Design the coloured cap that drops over the right foot of a small toy robot. Datum: the foot's middle plane and the floor; x outward, y rearward, z up.

- Foot: y from -47 to 37, 25 mm to each side, 75.5 mm high. Inside it, a 1.8 mm shelf with a 2.9 mm hole at x = 0, y = -20.5 has its top at z = 67.8 and is reached from below. Over it the foot's roof has a 6.2 mm hole.
- Torso: above z = 54.6 it fills the space inward of x = -14.5, from y = -23.5 to 23.5. Its lower front edge is rounded by 21 mm. Its rear half slides on from behind.
- Leg, inward side: y from -33 to 33 at z = 27, narrowing to -13.5 to 16.5 at z = 53.3. It stands out past the foot.
- Hip peg, from the foot into the torso: inward from x = -14.3, y from -9 to 9, z from 62.7 to 73.3. It is in place before the cap drops on.
- Trim, outward side: y from -34 to 22, up to z = 43, standing out to x = 26.5. It must stay visible.
- A child may pull the cap upward with 90 N.
- 100,000 a year; falls from 850 mm.

An open-bottomed shell in ABS, 1.8 mm thick, follows the foot with 0.2 mm of room above it. Its hem is at z = 35.5. It is 55 mm wide there and narrows upward by 1° a side, so it leaves a two-plate mould as easily as it drops over the foot.

Each neighbour gets an opening. The outward side is notched up to z = 58.5 to show the trim, and the inward side up to z = 54 to clear the leg. Both notches run out at the hem, so they need no side core. Beside the torso, from y = -23.9 to the rear, the shell is cut off at x = -14.3, which leaves 0.2 mm. The cut follows the torso's rounded edge and meets the leg's notch under the hip peg, so the cap drops past the peg.

A 5.2 mm boss hangs from the roof and lands on the shelf. One 2.6 × 8 screw from below reaches 6.2 mm into it. Its point takes 2.1 mm of that and leaves 4.1 mm of full thread, so the 90 N pull gives 90 / (π × 2.6 × 4.1) = 2.7 MPa round the thread. No screw shows outside.

The part in FreeCAD (millimetres):

```python
"""Right foot cover, built as the left one and mirrored at the end. In the result x therefore points inward, to the other foot, and the brief's outward side is at -x; y and z are as in the brief."""

import math
import FreeCAD as App
import Part
from FreeCAD import Vector

GAP = 0.2
DRAFT = 0.7
BIG_PILOT = 2.05
BIG_BOSS = 5.2
WELL_FLOOR = 1.8
WAIST_W = 38
FOOT_X = 52.5
BELLY_ROOM = [(-23.9, 54.6, 21.5), (60, 54.6), (60, 90), (-23.9, 90)]  # open to the rear, where the back of the torso slides on
HIP_FACE = FOOT_X - WAIST_W - GAP
COVER_PROFILE = [(-49.2, 20), (39.2, 20), (38.9, 41.5, 8), (24, 77.5, 12), (-34, 77.5, 12), (-48.9, 41.5, 8)]
COVER_HEM, COVER_W, COVER_R, COVER_WALL, COVER_BEVEL = 35.5, 27.5, 5, 1.8, 6.5
COVER_OUTER_NOTCH = [(-41.5, 30), (28, 30), (16.5, 58.5, 2), (-30, 58.5, 2)]
COVER_INNER_NOTCH = [(-42, 30), (33, 30), (20, 54, 2), (-29, 54, 2)]
COVER_SCREW, SHELF_Y = -20.5, 66


def tan(angle):
    return math.tan(math.radians(angle))


def span(y0, y1, z0, z1):
    return [(y0, z0), (y1, z0), (y1, z1), (y0, z1)]


def outline(corners, inset=0, x=0):
    """The closed wire through the rounded corners, moved inward by inset."""
    points, turns, edges = [Vector(x, c[0], c[1]) for c in corners], [], []
    for k, corner in enumerate(corners):
        u = (points[k] - points[k - 1]).normalize()
        v = (points[(k + 1) % len(points)] - points[k]).normalize()
        at = points[k] + Vector(0, -u.z - v.z, u.y + v.y) * (inset / (1 + u.dot(v)))
        r = corner[2] - inset if len(corner) > 2 else 0
        half = math.acos(u.dot(v)) / 2
        start = at - u * (r * math.tan(half))
        middle = at + (v - u).normalize() * (r * (1 / math.cos(half) - 1))
        end = at + v * (r * math.tan(half))
        turns.append((start, middle, end, r))
    for before, (start, middle, end, r) in zip([turns[-1], *turns], turns):
        if (start - before[2]).Length > 1e-6:
            edges.append(Part.LineSegment(before[2], start).toShape())
        if r:
            edges.append(Part.Arc(start, middle, end).toShape())
    return Part.Wire(edges)


def band(profile, x0, x1, inset=0):
    """A profile in y and z, extruded from x0 to x1."""
    return Part.Face(outline(profile, inset, x0)).extrude(Vector(x1 - x0, 0, 0))


def prism(corners):
    """A polygon in x and z, extruded along the whole length of the foot."""
    points = [Vector(x, -100, z) for x, z in corners]
    return Part.Face(Part.makePolygon(points + points[:1])).extrude(Vector(0, 200, 0))


def post(x, y, d, tip, root):
    """A boss, or the pin that cores a hole: d across at the tip."""
    h = abs(root - tip)
    return Part.makeCone(d / 2, d / 2 + h * tan(DRAFT), h, Vector(x, y, tip), Vector(0, 0, root - tip))


def pilot(x, y, d, mouth, end):
    """A deep cored hole for a screw or a pin: d across 2 mm in, and drafted."""
    return post(x, y, d - 2 * (abs(end - mouth) - 2) * tan(DRAFT), end, mouth)


def cover_body(inset, past=0):
    """X outward from the seam of the foot, Y to the rear, Z up from the floor."""
    low, high = COVER_HEM - 5, 90
    wide = COVER_W - inset + (COVER_HEM - low) * tan(1)
    narrow = COVER_W - inset - (high - COVER_HEM) * tan(1)
    sides = prism([(-wide, low), (wide, low), (narrow, high), (-narrow, high)])
    solid = band(COVER_PROFILE, -60, 60, inset).common(sides).Solids[0]
    rim = [e for e in solid.Edges if abs(e.CenterOfMass.x) > 20 and e.BoundBox.ZMax > low + 1]
    solid = solid.makeFillet(COVER_R - inset, rim)

    # the bevel lies where x + z = bevel
    bevel = COVER_W - 0.7 + COVER_PROFILE[3][1] - COVER_BEVEL - inset * math.sqrt(2)
    hem = COVER_HEM - past
    room = prism([(-40, hem), (40, hem), (40, bevel - 40), (bevel - high, high), (-40, high)])
    return solid.common(room).Solids[0]


def cover_notches():
    return [band(COVER_OUTER_NOTCH, 15, 70), band(COVER_INNER_NOTCH, -70, -15)]


def belly_notch():
    return band(BELLY_ROOM, -70, -HIP_FACE).fuse(band(span(-10, 23, 50, 70), -70, -HIP_FACE)).removeSplitter()


def make_left_foot_cover():
    top = COVER_PROFILE[3][1]
    boss = post(0, COVER_SCREW, BIG_BOSS, SHELF_Y + WELL_FLOOR, top)
    cover = cover_body(0).cut(cover_body(COVER_WALL, 1).cut(boss))
    for tool in [*cover_notches(), belly_notch(), pilot(0, COVER_SCREW, BIG_PILOT, SHELF_Y, top - COVER_WALL)]:
        cover = cover.cut(tool)
    return cover.removeSplitter()


part = make_left_foot_cover()

result = part.mirror(Vector(0, 0, 0), Vector(1, 0, 0))
Part.show(result)
```
